Two front wheels of a 5 t platform hang on a beam that rocks about a lengthwise pin. The beam's two upright side plates need cross members to hold them parallel.

- Datum: pin axis, 260 mm above the floor; x across the vehicle from the pin.
- The plates' inner faces are 556 mm apart.
- One member sits on each side of the pin, within x 230 to 400 and 270 to 385 mm above the floor. Beyond that a wheel unit swings, or the chassis comes down as the beam tilts by 1°.
- A wheel at x 700 can push along the vehicle with 7.2 kN and tries to rack the plates in plan.
- The finished beam is painted; no moisture may be trapped and no hot gas shut in while it is made.
- 12 a year.

Racking bends the member in plan, so it should be wide rather than high. A stock hollow section of 100 x 60 x 5 in S355, laid flat, suits the room and needs only two square saw cuts at 556 mm. Its ends are welded all round to the plates.

As a rough check, let one tie take the whole moment from the wheel's push: 7.2 kN x 400 mm = 2.9 kN m. About its upright axis the tube has 36,200 mm³, which gives 80 MPa. A flat plate of the same width would be weak in twist, and an open channel too; the closed tube resists both.

One 10.5 mm hole in the middle of the lower wall lets gas out while the ends are welded, and later lets water drain. At a dozen a year, nothing beyond a saw and a drill is worth setting up.

The model, in FreeCAD:

```python
"""Rocker tie. The origin is the middle of the tube, x runs along it (lengthwise in the vehicle) and z is up.
In the beam that middle lies 300 to either side of the pin axis and 315 above the floor."""

import FreeCAD as App
import Part
from FreeCAD import Vector

BAY_BEAM = (100, 60, 5)
CHEEK_Y = 278


def bar(width, height, r, x0, x1):
    """A solid bar along x with corner radius r."""
    box = Part.makeBox(x1 - x0, width, height, Vector(x0, -width / 2, -height / 2))
    return box.makeFillet(r, [e for e in box.Edges if e.BoundBox.XLength > 1])


def tube(section, x0, x1):
    """Hollow section along x."""
    w, h, wall = section
    return bar(w, h, 2 * wall, x0, x1).cut(bar(w - 2 * wall, h - 2 * wall, wall, x0, x1))


part = tube(BAY_BEAM, -CHEEK_Y, CHEEK_Y)
part = part.cut(Part.makeCylinder(10.5 / 2, BAY_BEAM[1], Vector(0, 0, -BAY_BEAM[1])))  # vent

result = part
Part.show(result)
```
